Each pole-mounted fuse has two terminals that clamp a line conductor to a copper strap. This part is the fixed jaw, between strap and conductor.

Datum: the jaw face, on the bolt's axis.
1. One copper or aluminium conductor is held at a time: 4 to 8 mm at 9 mm to one side of the bolt, or 8 to 14 mm at 12 mm to the other.
2. The strap is 30 mm wide, and 4 or 5 mm thick. An M8 carriage bolt comes through it with a neck 8 mm square and 5 mm long, tightened to 20 N m. Its head, 20 mm across, is all that backs the strap.
3. The loose jaw is 45 mm wide. At each end it has a heel 10 mm long and 3 mm thick that reaches 3 mm below the datum. As it tips, a heel slides inward by up to 3 mm.
4. The part must not turn on the strap.
5. Outdoors, 100 A; 60,000 a year.

At 20 N m the bolt pulls with about 20 / (0.2 x 0.008) = 12.5 kN. Both groove axes lie within the strap's 30 mm width, so the conductor's force goes straight through the base into the strap. But only the bolt's head backs the strap, so the base bends over the head.

The shape is a 28 x 45 x 14 mm block with 2 degrees of draft from its mid-plane, which suits a gravity die at 60,000 a year. Brass conducts and casts well, and tin lets it meet aluminium.

The grooves have 4 and 7 mm radii. Notches 3 mm deep take the heels and leave them room to slide. Two lips, 30.6 mm apart and 2 mm high, straddle the strap. The bolt hole is square because the neck stands 1 mm out of the thinner strap.

The bending at the bolt hole sets the thickness. With a large conductor the far heel presses with 12.5 x 12 / 33 = 4.55 kN, 21 mm from the bolt's axis, and the head pushes back with 6.25 kN on each side, about 6 mm from the axis. That leaves 4.55 x 21 - 6.25 x 6 = 58 N m on a section 19 mm wide. A base 9 mm thick would see about 225 MPa, less perhaps a sixth that the strap carries, where cast brass has a proof stress of about 120 MPa. At 14 mm it sees about 93 MPa. The bolt's designer is asked for an M8 x 50, 5 mm longer than the bolt for a 9 mm base: with a 14 mm conductor, 45 mm would end about 2 mm inside the nut.

The overhang beside the larger groove needs the thickness too. With a small conductor the far heel presses there with 3.75 kN, 9 mm beyond the groove's bottom, which lies outside the bolt's head. That is 34 N m on a section 28 mm wide. A 9 mm base would leave 5.5 mm under the groove, and up to about 240 MPa, less what the strap carries, so this too would be beyond the proof stress. The 14 mm base leaves 10.5 mm, and about 66 MPa. A tightening test must confirm the base.

The part in build123d (millimetres):

```python
"""Clamp base."""

from build123d import *

BOLT_HOLE = 9
CAST_FILLET = 0.5
KEY_PLAY, KEY_T, KEY_H = 0.3, 3, 2  # lips that keep a piece from turning on its one bolt
STRAP_W = 30
CLAMP_L = 28
CLAMP_W = 45
CLAMP_CORNER = 8
BASE_H = 14  # it bends over the bolt's head
JAW_GAP = 0.5
DIE_DRAFT = 2
HEEL_L, HEEL_T, HEEL_H, HEEL_ROUND, HEEL_SLIDE = 10, 3, 3.5, 1, 3
GROOVES = [(-9, 4, 1.5), (12, 7, 3.5)]  # place, radius and depth, for conductors of 4 to 8 and 8 to 14 mm


def conductor_grooves(side):
    """The grooves of the jaw that lies above (1) or below (-1) its face."""
    with BuildPart() as grooves:
        for y, radius, depth in GROOVES:
            with Locations((0, y, side * (depth - radius))):
                Cylinder(radius, 2 * CLAMP_L, rotation=(0, 90 * side, 0))
    return grooves.part


with BuildPart() as base:
    with BuildSketch(Plane.XY.offset(-BASE_H / 2)):
        RectangleRounded(CLAMP_L, CLAMP_W, CLAMP_CORNER)
        RectangleRounded(BOLT_HOLE, BOLT_HOLE, CAST_FILLET, mode=Mode.SUBTRACT)
    extrude(amount=BASE_H / 2, both=True, taper=DIE_DRAFT)
    with BuildSketch(Plane.XY.offset(JAW_GAP - HEEL_H)), GridLocations(0, CLAMP_W, 1, 2):  # notches that the keeper's heels stand in
        RectangleRounded(HEEL_L + 2 * KEY_PLAY, 2 * (HEEL_T + HEEL_SLIDE), HEEL_ROUND)
    extrude(amount=HEEL_H, taper=-DIE_DRAFT, mode=Mode.SUBTRACT)
    with BuildSketch(Plane.XY.offset(-BASE_H)), GridLocations(0, STRAP_W + 2 * KEY_PLAY + KEY_T, 1, 2):  # lips beside the strap
        RectangleRounded(CLAMP_L - CLAMP_CORNER, KEY_T, HEEL_ROUND)
    extrude(amount=-KEY_H, taper=DIE_DRAFT)
    add(conductor_grooves(-1), mode=Mode.SUBTRACT)

result = base.part
```
